- Sits on each side of a folding propeller blade and gives it steady friction, so that it stays where it is put but swings out freely in flight.
- Datum: the axis of the blade's pivot, a 12 mm bush.
- The hub plates stand 14 mm apart. The blade's root takes 11 mm and a wave washer 1 mm. Two of these parts share the rest.
- The blade's flat eye is 38 mm across. Its face on the wave washer's side is cored: seven 4.8 mm pockets and the ends of three 4.4 mm slots lie under this part. The hub's middle begins 20 mm from the pivot.
- The wave washer, 24 mm across, presses with 130 N.
- The blade weighs 270 g, centred 285 mm from the pivot. The pivot leans up to 26 degrees, with the arm folded.
- Dust, rain and crop chemicals, with no grease.
- 960,000 a year.

Two parts share 2 mm, so each is 1 mm thick. A flat ring is all the job needs, and at nearly a million a year I cut it from PET sheet. PET slides dry on nylon and metal, takes up little water and so keeps its thickness, which keeps the spring's force steady.

The bore is 12.4 mm, loose on the bush. The outside is 32 mm: it stays within the blade's eye, clears the hub's middle by 4 mm, and spreads the spring's 130 N over 683 mm², or 0.2 MPa, on the eye's plain face. On the cored face the pockets and slots leave about 480 mm², or 0.27 MPa, which is still little for PET.

A blade on a pivot leaning 26 degrees pulls with 0.27 x 9.81 x 0.285 x sin 26 = 0.33 N m. With a friction coefficient of about 0.2, the two faces hold roughly 0.5 N m, so the blade stays put. The coefficient is to be tested with dust and wet.

CAD program (CadQuery, mm):

```python
"""Blade washer."""

import cadquery as cq

BLADE_EYE = 38
BLADE_BUSH = 12
WASHER_T = 1


def make_ring(outer, bore, length):
    return cq.Workplane("XY").circle(outer / 2).circle(bore / 2).extrude(length)


result = make_ring(BLADE_EYE - 6, BLADE_BUSH + 0.4, WASHER_T)
```
